Sixteen M6 screws of class 12.9, each tightened to about 15 kN, clamp the robot's cast aluminium upper arm to the shoulder reducer. The casting cannot take the pressure under their 10 mm heads. Give it something that can.

All sizes are about the joint axis. The screws stand on a 111 mm circle, evenly spaced. The arm has a round recess for this part, 131 mm across, with a 67 mm hub left standing 5 mm high in the middle. The arm is 29 mm thick there. The screws are 45 mm long and need at least 9 mm of thread in the reducer. The joint passes up to 460 N m and reverses all day. The screw heads and this part are in plain view and get splashed. One per robot, 800 robots a year.

Directly on the casting, each head would press with 15,000 / 44 = 340 MPa, and the aluminium would creep until the screws went loose. One steel ring under all sixteen heads is simpler than loose washers and cannot be left out at one screw.

It is 6 mm thick, which leaves 45 − 29 − 6 = 10 mm of thread. Through that thickness the load spreads to a patch about 17 mm wide, or roughly 78 MPa on the aluminium. The screws are 21.7 mm apart, so the patches do not overlap.

The outside is 130 mm and the bore 68 mm, which drops into the recess with half a millimetre of play all round. The screw pattern, not the rim, sets its place. I turn it from hollow C45 bar, chamfer its rim and bore 0.5 mm and drill sixteen 6.6 mm holes. Blackening would add almost no thickness under the heads, but it hardly keeps off rust, and this ring gets splashed in plain view. So I have it coated all over with zinc flake, about 0.01 mm thick, as on the screws. That narrows the holes by only 0.02 mm, so the program gives the sizes before coating.

CAD program (FreeCAD, mm):

```python
"""Shoulder ring."""

import math
import FreeCAD as App
import Part
from FreeCAD import Vector

LEAD = 0.5  # lead-in chamfers
CLEARANCE = {3: 3.4, 4: 4.5, 5: 5.5, 6: 6.6, 8: 9, 10: 11, 12: 14}
RING_T = 6


def polar(r, angle):
    return r * math.cos(math.radians(angle)), r * math.sin(math.radians(angle))


def bolt_circle(pcd, count, start=0):
    return [polar(pcd / 2, start + 360 * k / count) for k in range(count)]


od, bore = 130, 68  # sizes before its zinc flake coat, about 0.01 thick
out_pcd, out_n, out_m = 111, 16, 6

ring = Part.makeCylinder(od / 2, RING_T).cut(
    Part.makeCylinder(bore / 2, RING_T + 2, Vector(0, 0, -1)))
rims = [e for e in ring.Edges if isinstance(e.Curve, Part.Circle)]
ring = ring.makeChamfer(LEAD, rims)

holes = [Part.makeCylinder(CLEARANCE[out_m] / 2, RING_T + 2, Vector(x, y, -1))
         for x, y in bolt_circle(out_pcd, out_n)]

result = ring.cut(holes)
Part.show(result)
```
